Under a moving seat, a 12 mm aluminium deck reaches forwards beyond its main cross tube and needs stiffening there; one such member goes on each side. Measured forwards, the cross tube's front face is at 0 and the rear face of a 40 mm square front bar at 324 mm. Both are 40 mm high, with their tops level with the deck's underside. The cross tube is welded to the deck; the front bar lies just ahead of the deck's front edge and is carried by this member alone. Sideways from the deck's centre, bolt heads reach out to 167 mm and a shock absorber begins at 236 mm. A 120 kg patient sitting on the front edge, at the top of the seat's acceleration, puts 700 N on each member at its front end. Ten a year, all welded in a jig.

It will be welded to the deck, the cross tube and the front bar, so it should be the same kind of metal and the same height as they are. I take 40 x 40 x 3 box section in 6061, sawn square to 324 mm. There are no holes: the jig places it, 205 mm from the centre, where it clears the bolt heads by 18 mm and the shock absorber by 11 mm.

As a cantilever from the cross tube it sees 700 N × 324 mm = 227 Nm. With its rounded corners the section modulus is 4.8 cm³, so the stress at the root is 47 MPa even if the deck gives no help. Welding softens 6061, and I allow 110 MPa beside a weld, so the 3 mm wall is enough.

The part in CadQuery (millimetres):

```python
"""Joist. Under the deck's tongue, the part that reaches forwards beyond the cross tube.

z = 0 is the end at the front bar, and z runs back to the cross tube. TONGUE_FRONT and CROSS_Y are places
in the whole machine, where forwards is -y.
"""

import cadquery as cq

TONGUE_FRONT = -494
TUBE = 40
TUBE_WALL = 3
CROSS_W = 80
CROSS_Y = -130


def rounded_rectangle(w, h, r):
    return cq.Sketch().rect(w, h).vertices().fillet(r).reset()


def box_section(w, h, wall):
    return rounded_rectangle(w, h, 1.5 * wall) - rounded_rectangle(w - 2 * wall, h - 2 * wall, wall / 2)


JOIST_LENGTH = CROSS_Y - CROSS_W / 2 - TONGUE_FRONT
section = box_section(TUBE, TUBE, TUBE_WALL)

result = cq.Workplane("XY").placeSketch(section).extrude(JOIST_LENGTH)
```
